- Stops a toothed pipe-cutting blade from springing back between squeezes.
- Datum: axis of the 5 mm shaft it turns on, in the blade's mid-plane; x toward the handles, y up.
- Blade: 2.9 mm thick, pivot at (-15.5, 38.6). Saw teeth 7.2° apart, tips at 37.5 mm radius, gullets of 1 mm radius. The gullet to hold has its centre at (5.2, 8.7).
- Load: up to 3 kN from the tooth as the pipe springs back.
- It sits in a 9.4 mm wide channel in the moving handle. A torsion spring round the shaft, 6.8 mm across and 4.8 long, presses it to the teeth.
- Release: with the handle spread 35.5°, two flat ledges lie along 148.5° from the datum, from 5.3 mm outward, 2.4 to 4.7 mm either side of mid-plane. By 50° they must have lifted it clear.
- Greased, but open to grit. 50,000 a year.

Spring, blade and ledges all want the same few millimetres, so the pawl is hollow: two cheeks, 8.4 mm over all, with 5.8 mm between them for the coil and the blade. A solid wedge joins them and takes the tooth. Its nose has a radius of 0.95 mm, to rock in the 1 mm gullet.

The cheeks are 1.3 mm thick. At 3 kN they bear on the shaft with 3000 / (2 × 5 × 1.3) = 230 MPa, which hardened 42CrMo4 carries easily.

Each cheek has a tail with a flat that lies on its ledge at 35.5°. The next 14.5° of handle turn the pawl as far, and the nose, 10 mm from the shaft, moves about 2.5 mm out of the teeth.

Milling the slot and wedge in such a small piece would be slow. Metal injection moulding forms them with one slide, and the cheeks lean 0.3° to let it out. The pawl is then hardened and blackened.

The part in CadQuery (millimetres):

```python
"""Holding pawl, drawn about the axis of its shaft, z = 0 in the blade's mid-plane.

Its x and y are its own: turned by HOLD_SEATED, 84 degrees clockwise, it lies in the brief's axes with its nose in the gullet.
"""

from math import cos, radians, sin, tan
import cadquery as cq


def polar(r, angle, centre=(0, 0)):
    return (centre[0] + r * cos(radians(angle)), centre[1] + r * sin(radians(angle)))


HANDLE_RELEASE = -35.5
LEDGE_ANGLE = 184
PAWL_W, CHEEK_T, NOSE_R = 8.4, 1.3, 0.95
WEDGE = [(27, -1.8, 0), (4.5, -1.8, 2), (-5.2, 0, NOSE_R), (2.4, 1.4, 0), (2.4, 18, 0)]  # about the centre of the nose
HOLD_HOLE = 5.2
HOLD_NOSE = (-8.1, 6.1)
HOLD_SEATED = -84
HOLD_TAIL = LEDGE_ANGLE + HANDLE_RELEASE - HOLD_SEATED  # the face that lies flat on the handle's ledge
HOLD_PAWL = [(-9.6, 7.1, 1.2), (-3.4, 7.9, 1.5), (-3.4, 4, 0.3), (4, 4, 3.9), (4, -5.6, 3.9), (*polar(4.4, HOLD_TAIL), 0.4),
             (*polar(11, HOLD_TAIL), 0.6), (*polar(11, HOLD_TAIL - 18), 1.5), (-7.6, 0, 5)]


def outline(corners):
    """A closed polyline through (x, y, fillet radius) corners."""
    points = [cq.Vector(x, y) for x, y, _ in corners]
    path = cq.Workplane("XY")
    for i, (_, _, r) in enumerate(corners):
        corner = points[i]
        back = (points[i - 1] - corner).normalized()
        ahead = (points[(i + 1) % len(points)] - corner).normalized()
        half = back.getAngle(ahead) / 2
        start = corner + back * (r / tan(half))
        path = path.lineTo(start.x, start.y) if i else path.moveTo(start.x, start.y)
        if r:
            middle = corner + (back + ahead).normalized() * (r / sin(half) - r)
            end = corner + ahead * (r / tan(half))
            path = path.threePointArc((middle.x, middle.y), (end.x, end.y))
    return path.close()


def pawl_slot(nose):
    """The room between a pawl's cheeks, open toward -x."""
    corners = [(nose[0] + x, nose[1] + y, r) for x, y, r in [*WEDGE, (-15, 18, 0), (-15, -25, 0), (27, -25, 0)]]
    reach = 30
    z = PAWL_W / 2 - CHEEK_T
    rise = reach * tan(radians(0.3))
    room = (
        cq.Workplane("XZ")
        .polyline([(-reach, -z - rise), (reach, -z + rise), (reach, z - rise), (-reach, z + rise)])
        .close()
        .extrude(reach, both=True)
    )
    return outline(corners).extrude(PAWL_W, both=True).intersect(room)


corners = HOLD_PAWL
nose = HOLD_NOSE
hole = HOLD_HOLE

slot = pawl_slot(nose)
result = (
    outline(corners)
    .extrude(PAWL_W / 2, both=True)
    .cut(cq.Workplane("XY").circle(hole / 2).extrude(PAWL_W, both=True))
    .cut(slot)
)
```
